One of the two side plates of a powered hip joint in a walking exoskeleton. The same part sits outboard on the left hip and inboard on the right. Datum: joint axis, X forward, Y up, Z along the axle, in mm. Its inner face lies at Z −22.5.

- Axle bearing 12 × 24 × 6 on the datum, its inner end at Z −23.5.
- Drive trunnion in an 8 mm bush at (24.7, 92.2), 490 N.
- Stop bar with an 8 mm spigot at (9.9, 30.4), 750 N.
- Spacers between the plates, tapped M4, at (43, 50), (43, 64) and (−12, 111).
- Pelvis frame: M5 screws at (−30, 66), (−6, 66), (18, 66); 5 mm slotted spring pins, driven into drilled 5 mm holes, at (−18, 66), (6, 66), which carry 48 N m.
- M3 screws of an electronics box at (±20, 80), and of a sensor holder at (−19.3, 25.3) and (−28.2, 14.6).
- Worn on the body, so light. Dry rooms.
- 4 a year.

The plate ties one bearing, one trunnion and the pelvis pins together in a plane, so it is a flat plate with a single boss, milled from 7075-T6.

The pins press hardest on the plate. 48 N m over 24 mm is 2 kN on each; in 5 mm of plate that presses with 2,000 / (5 × 5) = 80 MPa, which 7075 bears easily.

Five millimetres are too thin for a 6 mm bearing behind a shoulder. A boss of 30 mm therefore rises to 8.5 mm above the inner face. Its seat is 23.98 mm for a press fit, open to the outside, and ends on a 1 mm shoulder with a 21 mm bore that touches only the outer ring.

The outline runs in arcs round the outermost holes, with a hollow at the front between hub and spacer. A 12 mm wide window between stop bar and pelvis screws takes out idle metal. Box, holder and pelvis screws have threads in the plate itself, so no nuts stand inside near the drive.

The part in build123d (millimetres):

```python
"""Left hip plate."""

import math
from collections import namedtuple
from build123d import *

CLEAR = {3: 3.4, 4: 4.5, 5: 5.5, 6: 6.6}
SINK_D = 9.2
LEAD_IN = 0.3
PRESS = 0.02  # how much smaller the seat of a bearing or dowel is
LINK_PIN = 5
LEVER_IN, LEVER_T = 12.5, 4
LINK_GAP = 0.5
CHEEK_T, PLATE_T = 5, 5
LEVER_OUT = LEVER_IN + LEVER_T
CHEEK_IN = LEVER_OUT + LINK_GAP
CHEEK_OUT = CHEEK_IN + CHEEK_T
PLATE_IN = CHEEK_OUT + LINK_GAP
PLATE_OUT = PLATE_IN + PLATE_T
SHOULDER_T = 1
HUB_R = 17
KNEE_HUB_R = 21
PLATE_BEARING = PLATE_IN + SHOULDER_T
Bearing = namedtuple("Bearing", "d width ring shield shoulder boss top")
BEARING = Bearing(24, 6, 15.8, 20.2, shoulder=21, boss=30, top=31)  # 6901, static rating 1.46 kN
KNEE_BEARING = Bearing(32, 10, 18.4, 26.4, shoulder=28, boss=38, top=33.5)  # 6201, static rating 3.1 kN
BUSH_D = 8
CRANK = 52
TRUNNION_AHEAD = 80
STOP_SPIGOT = 8
KNEE_FOLD = 74  # the knee's output link meets the stop bar when straight, and at this flexion
MAGNET_CAP_SCREWS = [(7, 26), (-7, 26)]
HOLDER_SCREWS = [(-7, -31), (7, -31)]
BRIDGE_PITCH = 14
KNEE_STRUT_SCREWS = [135, 150]
KNEE_DOWELS = [112.5, 142.5]
PELVIS_SCREWS, PELVIS_PINS = [(-30, 66), (-6, 66), (18, 66)], [(-18, 66), (6, 66)]
Joint = namedtuple("Joint", "name tilt hand lag arm swing stop stop_r holder box bridge ties taps dowels bearing plate window preload wire give")
HIP = Joint("hip", tilt=42, hand=1, lag=14, arm=-90, swing=(-20, 50), stop=72, stop_r=32, holder=140, box=(0, 80), bridge=(43, 57, 0), bearing=BEARING,
            ties=[(-12, 111)], taps=[(5, p) for p in PELVIS_SCREWS], dowels=[], preload=2, wire=2.8, give=10, window=[(-2, 47, 6), (20, 48, 6)],
            plate=[(0, 0, HUB_R), (43, 22, -20), (43, 50, 6), (43, 66, 6), (25, 92, 11), (-12, 111, 8), (-30, 68, 9), (-28, 15, 7)])
KNEE = Joint("knee", tilt=90, hand=-1, lag=10, arm=-90, swing=(-70, 0), stop=90 - KNEE_FOLD / 2, stop_r=36, holder=None, box=(14, 82), bridge=None, bearing=KNEE_BEARING,
             ties=[], taps=[(3, p) for p in MAGNET_CAP_SCREWS], dowels=KNEE_DOWELS, preload=1, wire=3.8, give=7, window=[(2, 42, 7), (24, 62, 7), (2, 64, 7)],
             plate=[(0, 0, KNEE_HUB_R), (52, 80, 12), (19, 140, -6), (10, 153, 3), (-10, 153, 3)])
KNEE_BRIDGE_SCREWS = [(-7, 125), (17, 120)]
BOX_SCREWS = [(-20, 0), (20, 0)]
UP = (Align.CENTER, Align.CENTER, Align.MIN)


def polar(radius, angle):
    return Vector(radius, 0).rotate(Axis.Z, angle)


def square_to_drive(joint):
    """The direction from the axle square to the drive."""
    return joint.tilt + 90 * joint.hand


def trunnion(joint):
    return polar(CRANK, square_to_drive(joint)) + polar(TRUNNION_AHEAD, joint.tilt)


def bridge_screws(joint):
    if joint.bridge is None:
        return KNEE_BRIDGE_SCREWS
    x, y, turn = joint.bridge
    return [tuple(Vector(x, y) + polar(BRIDGE_PITCH / 2, turn + side))[:2] for side in (-90, 90)]


def stop_point(joint):
    return polar(joint.stop_r, joint.stop)


def plate_taps(joint):
    """The tapped holes of a side plate, as (thread, point)."""
    box = [(3, (joint.box[0] + x, joint.box[1] + y)) for x, y in BOX_SCREWS]
    holder = [(3, tuple(Vector(p).rotate(Axis.Z, joint.holder + 90))[:2]) for p in HOLDER_SCREWS] if joint.holder else []
    return box + holder + joint.taps


def round_circles(circles):
    """The face inside a line that runs anticlockwise round circles (x, y, radius)."""
    runs = []
    for (xa, ya, ra), (xb, yb, rb) in zip(circles, circles[1:] + circles[:1]):
        out = math.degrees(math.atan2(yb - ya, xb - xa) - math.acos((ra - rb) / math.hypot(xb - xa, yb - ya)))
        runs.append((Vector(xa, ya) + polar(ra, out), Vector(xb, yb) + polar(rb, out)))
    edges = []
    for (a, b), (c, _) in zip(runs, runs[1:] + runs[:1]):
        edges += [Edge.make_line(a, b), Edge.make_tangent_arc(b, b - a, c)]
    return Face(Wire(edges))


def through(diameter):
    Cylinder(diameter / 2, 400, mode=Mode.SUBTRACT)


def reamed(diameter):
    """A through hole with a lead-in at the place where it starts."""
    CounterSinkHole(diameter / 2, diameter / 2 + LEAD_IN, counter_sink_angle=90)


def countersunk():
    CounterSinkHole(CLEAR[4] / 2, SINK_D / 2, counter_sink_angle=90)


def make_side_plate(joint):
    """The plate on the wearer's right. Its boss holds the axle's bearing."""
    bearing, seat = joint.bearing, joint.bearing.d - PRESS
    with BuildPart() as plate:
        with BuildSketch(Plane.XY.offset(PLATE_IN)):
            add(round_circles(joint.plate))
            if joint.window:
                add(round_circles(joint.window), mode=Mode.SUBTRACT)
        extrude(amount=PLATE_T)
        with Locations((0, 0, PLATE_IN)):
            Cylinder(bearing.boss / 2, bearing.top - PLATE_IN, align=UP)
        with Locations((0, 0, bearing.top)):
            CounterSinkHole(seat / 2, seat / 2 + LEAD_IN, bearing.top - PLATE_BEARING, 90)
        through(bearing.shoulder)
        for centre, diameter in ((trunnion(joint), BUSH_D), (stop_point(joint), STOP_SPIGOT)):
            with Locations(Pos(centre) * Pos(Z=PLATE_IN) * Rot(X=180)):
                reamed(diameter)
        for x, y in bridge_screws(joint) + joint.ties:
            with Locations((x, y, PLATE_OUT)):
                through(CLEAR[4]) if joint is HIP and (x, y) not in joint.ties else countersunk()
        for thread, point in plate_taps(joint):
            with Locations(point):
                through(thread)
        if joint is KNEE:
            with Locations(*[(0, y) for y in KNEE_STRUT_SCREWS]):
                through(CLEAR[5])
        if joint is HIP:
            with Locations(*PELVIS_PINS):
                through(LINK_PIN)
        for y in joint.dowels:
            with Locations((0, y, PLATE_OUT)):
                reamed(LINK_PIN - PRESS)
    return plate.part


result = mirror(make_side_plate(HIP), Plane.XY)
```
